This part carries a welding robot's turning axis on its pedestal and brings the cables in; 300 a year. The datum is the centre of its underside, with x to the rear.

Below, it meets four M16 screws on a 300 mm square and two Ø10 pins, 10 mm proud, on Ø360: a round one at 45° and a diamond pin at 225°, free along the line between them. A Ø176 reducer carrier with nine M10 threads on Ø125 sits at height 106; a Ø55 cable tube passes through it, its flange held from below at height 85 by four M5 screws on Ø72. An upright connector plate, 204 × 114 mm, stands at x = 300, centred at height 73. A 100 × 176 mm battery hood lies at x = 246, height 138. Four M5 screws at 188 × 98 mm hold the plate, four M4 at 84 × 160 mm the hood, and four M3 at 74 × 122 mm the battery board under it. From below, the part also takes an M6 earth screw at x = 70 and the M6 screws of three cable clips, 98 and 134 mm out at 295° and 108 mm out at 35°. Grease enters through its side and rises into a Ø8 hole in the carrier, on Ø125 at 80°. An M5 zero mark at 110° stands under the turret's. A Ø22 stop pin enters 32 mm deep at x = −139, height 130, and takes 8.8 kN. The turret turns above height 150, its Ø222 reducer case above 118. Tilting reaches 1,960 N·m, twist 1,225 N·m.

The part is a stiff drum, a cable room and a connector box in one, so I cast it. Grey iron in sand suits 300 a year: it is cheap, stiff and easily machined, and weight on the pedestal does no harm.

The drum is Ø324 at its foot with 8 mm walls and 1.2° of draft. It ends at 147 mm, 3 mm under the turret. Under the carrier the deck is 21 mm thick, from 85 to 106 mm, and has an H7 register for the Ø176 pilot. Below it the room runs open into the rear box, so cables pass from the connector plate to the tube without a joint.

Four feet reach out to the M16 screws. They are spot-faced to 24 mm, and two gussets on each carry the load into the drum; on the rear feet the one beside the box ends on the box's side wall instead. Tilting over a corner pulls the worst screw with about 1,960 / 0.424 = 4.6 kN, little for M16. A solid boss inside the drum wall holds the stop pin.

The box's outer sides and rear face are 129 mm high, and with no draft they would tear the sand. So they spread toward the box's floor by the drum's 1.2°, which is 2.7 mm each. The rear face is then milled upright for the connector plate, which takes 3 mm off it at the top and up to 5.7 mm at the floor.

The model, in FreeCAD:

```python
"""Base."""

import math
import FreeCAD as App
import Part
from FreeCAD import Vector

STOCK = 3  # machining allowance of the castings
PITCH = {3: 0.5, 4: 0.7, 5: 0.8, 6: 1, 8: 1.25, 10: 1.5, 12: 1.5, 16: 2, 25: 1.5, 32: 1.5}  # M12, M25 and M32 are the fine threads of grease plugs and glands
CLEAR = {3: 3.4, 4: 4.5, 5: 5.5, 6: 6.6, 8: 9, 10: 11, 16: 17.5}


def polar(r, angle, at=(0, 0)):
    return at[0] + r * math.cos(math.radians(angle)), at[1] + r * math.sin(math.radians(angle))


def circle_of(count, pcd, first=0, at=(0, 0)):
    return [polar(pcd / 2, first + k * 360 / count, at) for k in range(count)]


def corners(width, height, at=(0, 0)):
    return [(at[0] + i * width / 2, at[1] + j * height / 2) for i, j in ((1, 1), (-1, 1), (-1, -1), (1, -1))]


CARRIER_D, CARRIER_Z, CARRIER_HOLES = 176, 106, circle_of(9, 125, 20)
FOOT_HOLES = corners(300, 300)
DOWEL_D = 10
DOWEL_L = 20
DOWEL_LINE = 45
DOWELS = circle_of(2, 360, DOWEL_LINE)
DRUM_R, DRUM_H, DRUM_WALL = 162, 147, 8
DECK = (88, 102)  # underside and top
DECK_SEAT = 85  # where the carrier's screws bear
LUG_T, LUG_R, LUG_ROOT, LUG_SEAT, GUSSET_H, GUSSET_T = 27, 28, 52, 24, 60, 11
BOX_X, BOX_W, BOX_Z, BOX_WALL, BOX_ROOF = 300, 220, (8, 138), 7, 10
PANEL = (204, 114)
PANEL_AT = (0, sum(BOX_Z) / 2)
PANEL_HOLES = corners(188, 98, PANEL_AT)
HOOD = (100, 176, 28)
HOOD_AT = (246, 0)
HOOD_PAD, HOOD_HOLES = (HOOD_AT, (HOOD[0] + 2, HOOD[1] + 4), 10), corners(84, 160, HOOD_AT)
BOARD_HOLES = corners(74, 122)
LEAD_HOLE = (HOOD_AT[0], -74)  # the battery leads drop into the box here
TUBE_D = 55
TUBE_HOLES = circle_of(4, 72, 45)
POWER_WAY = ((-10, -10), 14)
ENCODER_WAY = ((-9, 12), 11)
TRUNK_CLIPS, TRUNK_TURN = {"Power clip": (134, POWER_WAY[1]), "Encoder clip": (98, ENCODER_WAY[1])}, 295  # radius of the screw, cable
PACKAGE_CLIP_R, PACKAGE_TURN = 108, 35
EARTH_AT = (70, 0)
STOP_R = 139
STOP_Z = 130
STOP_D = 22
STOP_DEPTH = 32
STOP_BOSS = (46, 76)
PORT_TURN, PORT_R, PORT_Z, PORT_D = 80, 62.5, 96, 8  # grease goes in under the reducer, through its carrier
TURRET_MARK_TURN = 110
WAY = {"x": Vector(1, 0, 0), "y": Vector(0, 1, 0), "z": Vector(0, 0, 1)}
ACROSS = {"x": App.Rotation(Vector(1, 1, 1), 120), "y": App.Rotation(Vector(1, 0, 0), 90), "z": App.Rotation()}


def spot(axis, at, level):
    return Vector(*{"x": (level, *at), "y": (at[0], level, at[1]), "z": (*at, level)}[axis])


def outline(points, inset=0):
    """A polygon from (u, v) or (u, v, corner radius); inset moves the sides of a convex one inwards."""
    ends = []
    for i, p in enumerate(points):
        at, before, after = [Vector(q[0], q[1], 0) for q in (p, points[i - 1], points[(i + 1) % len(points)])]
        a, b = (before - at).normalize(), (after - at).normalize()
        half = a.getAngle(b) / 2
        inward = (a + b).normalize()
        at = at + inward * (inset / math.sin(half))
        if len(p) > 2 and p[2]:
            r = p[2] - inset
            reach = r / math.tan(half)
            ends.append((at + a * reach, at + inward * (r / math.sin(half) - r), at + b * reach))
        else:
            ends.append((at,))
    edges = []
    for i, corner in enumerate(ends):
        if len(corner) == 3:
            edges.append(Part.Arc(*corner).toShape())
        edges.append(Part.LineSegment(corner[-1], ends[(i + 1) % len(ends)][0]).toShape())
    return Part.Face(Part.Wire(edges))


def slab(axis, start, end, face):
    """A flat face drawn out from start to end."""
    placed = face.transformed(App.Placement(WAY[axis] * start, ACROSS[axis]).toMatrix())
    return placed.extrude(WAY[axis] * (end - start))


def tapered(points, start, height, taper):
    """A polygon drawn upwards, with its sides leaning in by the taper."""
    low = outline(points).translated(Vector(0, 0, start))
    high = outline(points, height * math.tan(math.radians(taper))).translated(Vector(0, 0, start + height))
    return Part.makeLoft([low.OuterWire, high.OuterWire], True, True)


def oblong(at, size, r):
    return outline([(u, v, r) for u, v in corners(*size, at)])


def block(xs, ys, zs, r):
    """A box between the given limits, with all edges rounded."""
    box = Part.makeBox(xs[1] - xs[0], ys[1] - ys[0], zs[1] - zs[0], Vector(xs[0], ys[0], zs[0]))
    return box.makeFillet(r, box.Edges)


def turned(profile):
    """A body of revolution about z from (r, z) points."""
    face = outline(profile).transformed(App.Placement(Vector(0, 0, 0), ACROSS["y"]).toMatrix())
    return face.revolve(Vector(0, 0, 0), Vector(0, 0, 1), 360)


def core_depth(m, depth):
    """How far the tap drill's full diameter goes under a thread of that depth."""
    return depth + 2.5 * PITCH[m]


def tap_drill(m):
    return round(m - PITCH[m] + 0.01, 1)


def tapped_hole(at, along, m, depth, through=False, bore=0):
    """A tapped hole in any direction; bore: how far it is drilled on."""
    r, core = m / 2, tap_drill(m) / 2
    if through:
        hole = turned([(0, -0.5), (r, -0.5), (r, depth), (0, depth)])
    else:
        low, point = bore or core_depth(m, depth), 118 if bore else 140  # a long passage takes a twist drill
        hole = turned([(0, -0.5), (r, -0.5), (r, depth), (core, depth), (core, low), (0, low + core / math.tan(math.radians(point / 2)))])
    return hole.transformed(App.Placement(at, App.Rotation(Vector(0, 0, 1), along)).toMatrix())


def skim(axis, at, size, start, end):
    """An open face."""
    return slab(axis, start, end, outline(corners(*size, at)))


def drilled(points, d, start, end):
    way = Vector(0, 0, math.copysign(1, end - start))
    return [Part.makeCylinder(d / 2, abs(end - start), Vector(*at, start), way) for at in points]


def seat(at, d, start, end, lead=0):
    """Round face, recess or bore."""
    tools = drilled([at], d, start, end)
    if lead:
        way = Vector(0, 0, math.copysign(1, end - start))
        tools.append(Part.makeCone(d / 2 + lead, d / 2, lead, Vector(*at, start), way))
    return tools


def tapped(axis, points, m, start, end, through=False):
    way = WAY[axis] * math.copysign(1, end - start)
    return [tapped_hole(spot(axis, at, start), way, m, abs(end - start), through) for at in points]


def radial(r, angle, level, m=5, depth=8, bore=0):
    """A tapped hole in a round face about z: of a zero mark, unless it has other sizes."""
    return tapped_hole(Vector(*polar(r, angle), level), Vector(*polar(-1, angle), 0), m, depth, bore=bore)


BASE_DRAFT = 1.2
BOX_SPREAD = (BOX_Z[1] - 1 - BOX_Z[0]) * math.tan(math.radians(BASE_DRAFT))  # how far that draft brings the box's sides and rear face out at its floor
BASE_BOARD_HOLES = [(x + HOOD_AT[0], y + HOOD_AT[1]) for x, y in BOARD_HOLES]
BASE_MARKS = [radial(DRUM_R - (138 + STOCK) * math.tan(math.radians(BASE_DRAFT)), a, 138, depth=10.5) for a in (172, 181, TURRET_MARK_TURN)]
BASE_DRAINS = drilled(circle_of(4, 250, 45), CLEAR[6], DECK[1], DECK[0])  # of the reducer's dry well; they also hold the base on the mill
TRUNK_SCREWS, PACKAGE_SCREW = [polar(r, TRUNK_TURN) for r, _ in TRUNK_CLIPS.values()], polar(PACKAGE_CLIP_R, PACKAGE_TURN)
BASE_PORT = radial(DRUM_R - (PORT_Z + STOCK) * math.tan(math.radians(BASE_DRAFT)), PORT_TURN, PORT_Z, 12, 13, DRUM_R - PORT_R)
BASE_CUTS = [
    skim("z", (0, 0), (370, 370), -STOCK, 0),
    *seat((0, 0), 158, DECK_SEAT - STOCK, DECK_SEAT),
    *drilled(DOWELS, DOWEL_D, 0, DOWEL_L / 2 + 2),
    *drilled(FOOT_HOLES, CLEAR[16], 0, LUG_T),
    *tapped("z", [EARTH_AT], 6, DECK_SEAT, DECK_SEAT + 11),
    *tapped("z", TUBE_HOLES, 5, DECK_SEAT, DECK_SEAT + 11),
    *tapped("z", [*TRUNK_SCREWS, PACKAGE_SCREW], 6, DECK[0], DECK[0] + 10),
    skim("z", (HOOD_AT[0], 0), (HOOD[0] + 14, BOX_W), BOX_Z[1] + STOCK, BOX_Z[1]),
    *seat((0, 0), CARRIER_D, CARRIER_Z + 5, CARRIER_Z, 0.8),
    *seat((0, 0), TUBE_D, CARRIER_Z, DECK_SEAT),
    *drilled(FOOT_HOLES, 30, LUG_T, LUG_SEAT),
    *drilled(CARRIER_HOLES, CLEAR[10], CARRIER_Z, DECK_SEAT),
    *drilled([LEAD_HOLE], 16, BOX_Z[1], BOX_Z[1] - BOX_ROOF - 1),
    *seat((-STOP_R, 0), STOP_D, STOP_Z, STOP_Z - STOP_DEPTH),
    *drilled([polar(PORT_R, PORT_TURN)], PORT_D, CARRIER_Z, PORT_Z),
    *tapped("z", HOOD_HOLES[1:3], 4, BOX_Z[1], BOX_Z[1] - BOX_ROOF - 1, True),
    *tapped("z", HOOD_HOLES[::3], 4, BOX_Z[1], BOX_Z[1] - 10),
    *tapped("z", BASE_BOARD_HOLES, 3, BOX_Z[1], BOX_Z[1] - 5),
    skim("x", PANEL_AT, (BOX_W + 8, 140), BOX_X + STOCK + BOX_SPREAD, BOX_X),
    *tapped("x", PANEL_HOLES, 5, BOX_X, BOX_X - 10),
    *BASE_MARKS,
    BASE_PORT,
]


def base_lug():
    """A foot along +x, with a gusset on each side."""
    reach = math.hypot(*FOOT_HOLES[0])
    lug = tapered([(140, -LUG_ROOT), (reach + LUG_R, -LUG_R, 26), (reach + LUG_R, LUG_R, 26), (140, LUG_ROOT)], -STOCK, GUSSET_H + STOCK, 2)
    ramp = [(130, GUSSET_H + 8), (reach + 8, LUG_T), (reach + 50, LUG_T), (reach + 50, 90), (130, 90)]
    lug = lug.cut(slab("y", -60, 60, outline(ramp)))
    between = [(130, GUSSET_T - LUG_ROOT), (reach + 50, GUSSET_T - LUG_R + 2), (reach + 50, LUG_R - GUSSET_T - 2), (130, LUG_ROOT - GUSSET_T)]
    return lug.cut(tapered(between, LUG_T, GUSSET_H, -3)).removeSplitter()


def base_body():
    foot, top = BOX_W / 2 + BOX_SPREAD, BOX_W / 2
    box = slab("y", -BOX_W, BOX_W, outline([(100, BOX_Z[0]), (BOX_X + STOCK + BOX_SPREAD, BOX_Z[0], 11), (BOX_X + STOCK, BOX_Z[1] - 1, 11), (100, BOX_Z[1] - 1)]))
    box = box.common(slab("x", 90, BOX_X + 20, outline([(-foot, BOX_Z[0]), (foot, BOX_Z[0]), (top, BOX_Z[1] - 1), (-top, BOX_Z[1] - 1)])))
    box = box.makeFillet(6, [e for e in box.Edges if abs(e.CenterOfMass.y) > BOX_W / 2 - 1 and e.CenterOfMass.x > 101])

    def drum_r(z):
        return DRUM_R - (z + STOCK) * math.tan(math.radians(BASE_DRAFT))

    drum = Part.makeCone(DRUM_R, drum_r(DRUM_H), DRUM_H + STOCK, Vector(0, 0, -STOCK))
    drum = drum.makeFillet(2, [e for e in drum.Edges if e.BoundBox.ZMin > DRUM_H - 1])
    body = drum.fuse(box).removeSplitter()
    # where the box runs into the drum
    joint = [e for e in body.Edges
             if BOX_Z[0] - 0.1 < e.CenterOfMass.z < BOX_Z[1] - 0.9
             and all(abs(math.hypot(v.X, v.Y) - drum_r(v.Z)) < 0.01 for v in e.Vertexes)]
    body = body.makeFillet(6, joint)
    lug = base_lug()
    lugs = [lug.rotated(Vector(0, 0, 0), Vector(0, 0, 1), a) for a in (45, 135, 225, 315)]
    body = body.multiFuse(lugs).removeSplitter()
    return body.fuse(slab("z", BOX_Z[1] - 4, BOX_Z[1] + STOCK, oblong(*HOOD_PAD))).removeSplitter()


def base_room():
    """The cable room under the deck, the box, and the reducer's well over the deck."""
    inner = DRUM_R - DRUM_WALL
    box = block((90, BOX_X - 16), (BOX_WALL - BOX_W / 2, BOX_W / 2 - BOX_WALL), (BOX_Z[0] + BOX_WALL, BOX_Z[1] - BOX_ROOF), 8)
    box = box.cut(Part.makeCylinder(DRUM_R - 2.5, DRUM_H - DECK[0], Vector(0, 0, DECK[0])))
    room = turned([(0, -STOCK), (inner, -STOCK), (inner - 2, DECK[0], 6), (80, DECK[0]), (72, DECK_SEAT - STOCK), (TUBE_D / 2 - STOCK, DECK_SEAT - STOCK),
                   (TUBE_D / 2 - STOCK, CARRIER_Z + STOCK), (CARRIER_D / 2 - STOCK, CARRIER_Z + STOCK), (CARRIER_D / 2 - STOCK + 1, CARRIER_Z + 5), (95, CARRIER_Z + 5),
                   (102, DECK[1]), (inner - 2.5, DECK[1], 3), (inner - 3, DRUM_H), (0, DRUM_H)])
    room = room.cut(slab("z", DECK[1] - 1, STOP_Z, oblong((-STOP_R - 4, 0), STOP_BOSS, 16)))
    # rib round the grease passage
    room = room.cut(Part.makeCylinder(11, DRUM_R - PORT_R - 10, Vector(*polar(PORT_R + 10, PORT_TURN), PORT_Z), Vector(*polar(1, PORT_TURN), 0)))
    room = room.fuse(box).removeSplitter()
    return room.fuse(slab("x", BOX_X - 20, BOX_X + STOCK + BOX_SPREAD, oblong(PANEL_AT, (PANEL[0] - 30, PANEL[1] - 14), 10))).removeSplitter()


base = base_body().cut(base_room()).removeSplitter()
for tool in [*BASE_DRAINS, *BASE_CUTS]:
    base = base.cut(tool)

result = base.removeSplitter()
Part.show(result)
```
